Three small clamps hold a resolver's stator in a motor, and when they are loosened the stator must turn freely so that its zero can be set. The stator has a flange 38 mm across and 4 mm thick that lies in a recess 2.5 mm deep, so its top stands 1.5 mm above the surrounding floor. Above the flange the stator's body is 34 mm across. An M3 thread for each clamp is in the floor, 23 mm from the stator's axis. The clamps carry next to no load, but they must not let go under vibration at up to 4,500 rpm. The motor's chamber is closed and dry, and 1,200 clamps are used a year.

A round clamp works in any position, so the fitter needn't line it up, and it can be turned, drilled and parted off the bar in one go. It is free-cutting steel, zinc-plated.

The head is 11 mm across and 2 mm thick. From its screw at 23 mm it reaches in to 17.5 mm radius, so it covers about 1.5 mm of the flange and stays 0.5 mm clear of the body. The heel, 7 mm across, comes down beside the recess.

The heel's height is what makes it clamp. The step is 1.5 mm and the heel only 1.35 mm, so the screw draws the head onto the flange before the heel touches the floor. Tolerances of ±0.1 mm on recess, flange and heel could add up to 0.3 mm and use up that 0.15 mm, and the stator would stay loose. So the heel must be turned to 1.35 mm +0/−0.1, and the step must measure at least 1.4 mm. The 3.4 mm hole lets the M3 screw pass freely, and threadlocker in the floor's thread keeps the screw from shaking loose.

The model, in CadQuery:

```python
"""Resolver clamp."""

import cadquery as cq

EDGE = 0.3
CLEARANCE = {2.5: 2.7, 3: 3.4, 4: 4.5}
CHAMBER_FLOOR = 2.5
RESOLVER_FLANGE_T = 4
CLAMP_D = 11
CLAMP_T = 2
CLAMP_HEEL_D = 7
CLAMP_M = 3
CLAMP_DRAW = 0.15  # the heel is so much short, so that the screw draws the head onto the resolver's flange
CLAMP_HEEL = RESOLVER_FLANGE_T - CHAMBER_FLOOR - CLAMP_DRAW

clamp = (
    cq.Workplane("XY")
    .circle(CLAMP_HEEL_D / 2)
    .extrude(CLAMP_HEEL)
    .faces("<Z")
    .chamfer(EDGE)
    .faces(">Z")
    .workplane()
    .circle(CLAMP_D / 2)
    .extrude(CLAMP_T)
    .faces(">Z")
    .workplane()
    .hole(CLEARANCE[CLAMP_M])
)

result = clamp
```
